This bar closes the top front edge of a small outdoor robot's welded frame; the single machine needs one. It fits between two corner posts whose inner faces are 593 mm apart, flush with their fronts and tops. A sheet hood rests on its top. Taking the top edge at mid-width as datum, the hood's turned-down edge is held by M5 screws 10 mm down at x = ±142 and ±285. The front panel is held by M5 screws 29.5 mm down at x = ±80 and ±265. A 110 g camera hangs on the panel by two M4 screws from behind, 20 mm apart, also 29.5 mm down, centred 158 mm left of the middle as seen from the front. The panels come off for service, so the M5 threads must last. Loads are only those of the covers.

Two rows of screws 19.5 mm apart need a tall front face, while the hood needs only a narrow ledge. An unequal S235 angle gives both: 40 mm down the front, 20 mm back along the top, 3 mm thick. It is sawn to 593 mm and welded between the posts.

Three millimetres would hold fewer than four turns of an M5 thread, too few for covers that come off often. The eight M5 places are therefore 7 mm holes, countersunk 1 mm, for rivet nuts whose heads lie flush under the sheet. The upper row sits 10 mm down, so the nuts' collars clear the ledge by about 2 mm.

The camera's screws pass through from behind into the camera itself, so they need only two plain 4.5 mm holes.

CAD program (CadQuery, mm):

```python
"""Front top bar, drawn upside down.

The origin is the top front edge at mid-width; z points down, y to the rear, and x to the left as seen from the front.
CAMERA_X alone counts to the right, so its sign is turned where the holes are drilled.
"""

import cadquery as cq

SIDES = (-1, 1)  # the two sides of the middle
CLEAR = {3: 3.4, 4: 4.5, 5: 5.5, 6: 6.6, 8: 9, 10: 11}  # clearance holes
NUT_HOLE = {5: 7, 6: 9}
NUT_SINK = 1


def both(*sizes):
    """Each size to the left and to the right of the middle."""
    return [side * size for side in SIDES for size in sizes]


BODY_W = 650
HOOD_Z = 490
SKIN = 1.5  # panels, and their inside bend radius
COVER_PLAY = 0.5  # inside each side skirt of the hood, 0.3 of it for four coats of powder
EDGE_SCREW_X, EDGE_SCREW_Z = both(142, 285), HOOD_Z - 11.5
FACE_SCREW_X, FACE_SCREW_Z = both(80, 265), 459
FRAME_X = BODY_W / 2 - 2 * SKIN - COVER_PLAY
FRAME_Z = HOOD_Z - SKIN
TUBE = 25
ANGLE = 20
ANGLE_T = 3
TOP_BAR_H = 40
CAMERA_X = -158
CAMERA_SCREW_X = 10


def nut_holes(body, d, points):
    """Countersunk holes for rivet nuts with the thread d."""
    return body.pushPoints(points).cskHole(NUT_HOLE[d], NUT_HOLE[d] + 2 * NUT_SINK, 90)


def angle_section(x, wide, high, t):
    return (
        cq.Workplane("YZ", origin=(x, 0, 0))
        .polyline([(0, 0), (wide, 0), (wide, t), (t, t), (t, high), (0, high)])
        .close()
    )


camera = True

bar = angle_section(0, ANGLE, TOP_BAR_H, ANGLE_T).extrude(FRAME_X - TUBE, both=True)
bar = bar.copyWorkplane(cq.Workplane("XZ"))
bar = nut_holes(bar, 5, [(x, FRAME_Z - EDGE_SCREW_Z) for x in EDGE_SCREW_X])
bar = nut_holes(bar, 5, [(x, FRAME_Z - FACE_SCREW_Z) for x in FACE_SCREW_X])
if camera:
    bar = bar.pushPoints([(x - CAMERA_X, FRAME_Z - FACE_SCREW_Z) for x in both(CAMERA_SCREW_X)]).hole(CLEAR[4])

result = bar
```
